Compressed air enters our ejector through its lid. Please design that lid. Datum: the housing's exhaust end, x along its 170 mm length, on the centre line; the housing is plastic and 63 mm wide.

- Supply hose, R1/4, at x = 155, up to 6 bar. Below it the housing has a 19 mm seat, 7 mm deep, with an O-ring of 2.5 mm cord.
- Gauge and blow-out port, M5, at x = 124, over an O-ring 14 mm across.
- Six M5 screws at x = 11, 71 and 155, y = ±25.5. They pull the lid onto metal sleeves flush with the housing.
- A block as high as the lid stands at x = 0. It can move up to 1.25 mm toward the lid as the plastic dries and cools.
- A mounting plate hangs 12 mm above the housing, up to x = 110. Bolt heads in its opening come down to 8.7 mm above the housing.

Keep it light. Dusty halls, 0 to 40 °C, 200 a year.

The supply thread sets the form. An Rp1/4 thread wants about 11 mm of depth, but a lid that thick would be heavy and would hit the bolt heads above it. So the lid is 6 mm thick and carries a spigot 5 mm long under the inlet. Thread and spigot share the same metal, with 2.8 mm of wall round the thread.

The spigot is 18.8 mm across. It locates the lid in the 19 mm seat and presses on the O-ring below. At 6 bar the air lifts with 0.6 x 284 = 170 N, which the two screws beside the inlet take easily.

It is milled from 6061-T6, underside first, then anodised. The countersinks are 11.2 mm across, so the heads lie flush, and 2.7 mm stays free under the bolt heads above. A hollow of 96 x 36 mm, 4 mm deep, saves mass between the screws.

The lid starts at x = 1.5, so the block's 1.25 mm of movement never reaches it.

CAD program (build123d, mm):

```python
"""Ejector lid."""

from build123d import *

CLEARANCE = {4: 4.5, 5: 5.5, 6: 6.6}
RP_QUARTER = 13.157
LEAD_IN = 0.3
HOUSING_L = 170
HOUSING_W = 63
HOUSING_CORNER = 6
LID_T = 6
LID_GAP = 1.5  # the lid ends short of the silencer block, which moves with the polyamide as it dries or cools
INLET_X, GAUGE_X = 155, 124
LID_SCREWS = [(x, y) for y in (-25.5, 25.5) for x in (11, 71, INLET_X)]
SINK_D = 11.2  # ISO 10642 M5
INLET_SEAT_D = 19
SPIGOT_D, SPIGOT_H = INLET_SEAT_D - 0.2, 5  # carries the inlet's thread and locates the lid
POCKET_R = 5.5
HOLLOW_X, HOLLOW_L, HOLLOW_W, LID_HOLLOW = 64, 96, 36, 4  # lightens the lid, from below
DOWN = (Align.CENTER, Align.CENTER, Align.MAX)


def cut_corners(length, width, corner, x=0):
    with BuildSketch() as sketch:
        with Locations((x, 0)):
            Rectangle(length, width)
        chamfer(sketch.vertices(), corner)
    return sketch.sketch


def pocket(x, length, width, z=0, grown=0):
    with BuildSketch(Plane.XY.offset(z)) as sketch:
        with Locations((x, 0)):
            RectangleRounded(length + 2 * grown, width + 2 * grown, POCKET_R + grown)
    return sketch.sketch


def ejector_outline():
    return cut_corners(HOUSING_L, HOUSING_W, HOUSING_CORNER, HOUSING_L / 2)


def lid_outline():
    with BuildSketch() as outline:
        add(ejector_outline())
        Rectangle(2 * LID_GAP, HOUSING_W, mode=Mode.SUBTRACT)
    return outline.sketch


with BuildPart() as lid:
    extrude(lid_outline(), LID_T)
    extrude(pocket(HOLLOW_X, HOLLOW_L, HOLLOW_W), LID_HOLLOW, mode=Mode.SUBTRACT)
    with Locations((INLET_X, 0)):
        Cylinder(SPIGOT_D / 2, SPIGOT_H, align=DOWN)
    chamfer(lid.edges().group_by(Axis.Z)[0], LEAD_IN)
    with Locations((INLET_X, 0)):
        Hole(RP_QUARTER / 2)
    with Locations((GAUGE_X, 0)):
        Hole(5 / 2)
    with Locations(*[(x, y, LID_T) for x, y in LID_SCREWS]):
        CounterSinkHole(CLEARANCE[5] / 2, SINK_D / 2, counter_sink_angle=90)

result = lid.part
```
